- Rear wall of the box beam on which a wall-rail robot travels.
- Datum: the wall's centre. End plates 290 mm high close the box, 2010 mm apart inside.
- Two self-aligning flange bearing units bolt on from behind, at 870 mm to each side and 31 below the datum. Each has four M12 bolts on a 92 mm square. A 45 mm spacer on the axle passes through the wall.
- A 25 mm pivot pin for a sprung lever stands at 950 mm to the right and 216 below. It loads the wall with 1.8 kN down and 104 N m of sideways bending.
- The robot weighs 7 kN with payload, carried between the wheels.
- Abrasive dust. 20 a year.

As a girder this wall has plenty in hand. If it carried the whole 7 kN alone, in the middle of the 1740 mm between axles, it would see 3.05 × 10⁶ / 168 200 = 18 MPa. Its 12 mm thickness serves the M12 threads of the bearing units and the pivot.

The pivot lies 71 mm below the beam. Instead of adding a bracket, I let the plate run down in a tab 70 mm wide with a round end. At its root the lever bends it at 104 000 / 1680 = 62 MPa, which S235 takes. The hole is 25.4 mm, so the pin slips in for welding.

The axle holes are 50 mm and clear the spacer all round. Since the bearing units align themselves, laser-cut holes are accurate enough, and no boring of a 2 m weldment is needed. The M12 holes are tapped after welding, and the outer edges are broken by hand.

CAD program (build123d, mm):

```python
"""Beam back. A tab under it carries the pivot of the pinch lever.

Drawn lying flat, with the origin at the centre of its rear face: x to the right as seen from the front, y up, z forward."""

from build123d import *

EDGE_BREAK = 0.2  # on cut edges that a hand meets, where the piece is too large to tumble
WELD_PLAY = 0.4  # added to the hole of a pin that is welded in
RAIL_TOP = 2010
HEAD_H = 30
BEAM_L = 2040
BEAM_H = 290
BEAM_Z = 2165
BEAM_BOTTOM = BEAM_Z - BEAM_H / 2
BEAM_SIDE_T = 12
BEAM_END_T = 15
WHEEL_D = 250
WHEEL_X = 870
TYRE_SINK = 1
IDLE_WHEEL_D = WHEEL_D - 2 * TYRE_SINK
AXLE_Z = RAIL_TOP + IDLE_WHEEL_D / 2
AXLE_HOLE = 50
UNIT_BOLTS = 92
PINCH_D = 62
PINCH_Z = RAIL_TOP - HEAD_H - PINCH_D / 2
LEVER_SHORT = 80
PIVOT_X = WHEEL_X + LEVER_SHORT
PIVOT_D = 25
PIVOT_TAB = 70
SIDES = (-1, 1)


def square_of(pitch):
    return [(x * pitch / 2, y * pitch / 2) for x in SIDES for y in SIDES]


def shifted(points, x, y):
    return [(u + x, v + y) for u, v in points]


def holes(d, points=((0, 0),)):
    """Round holes in a sketch."""
    with Locations(*points):
        Circle(d / 2, mode=Mode.SUBTRACT)


def break_edges(piece, inside=False):
    """Round the outlines of its lowest and its highest face; with inside, round their openings too."""
    ends = piece.faces().filter_by(Plane.XY).sort_by(Axis.Z)
    chamfer([edge for face in (ends[0], ends[-1]) for edge in (face if inside else face.outer_wire()).edges()], EDGE_BREAK)


def beam_side_outline():
    with BuildSketch() as outline:
        Rectangle(BEAM_L - 2 * BEAM_END_T, BEAM_H)
        for side in SIDES:
            holes(AXLE_HOLE, [(side * WHEEL_X, AXLE_Z - BEAM_Z)])
            holes(12, shifted(square_of(UNIT_BOLTS), side * WHEEL_X, AXLE_Z - BEAM_Z))
    return outline.sketch


pivot = (PIVOT_X, PINCH_Z - BEAM_Z)
with BuildPart() as plate:
    with BuildSketch():
        add(beam_side_outline())
        with Locations(pivot):
            Circle(PIVOT_TAB / 2)
            Rectangle(PIVOT_TAB, BEAM_BOTTOM - PINCH_Z, align=(Align.CENTER, Align.MIN))
        holes(PIVOT_D + WELD_PLAY, [pivot])
    extrude(amount=BEAM_SIDE_T)
    break_edges(plate)

result = plate.part
```
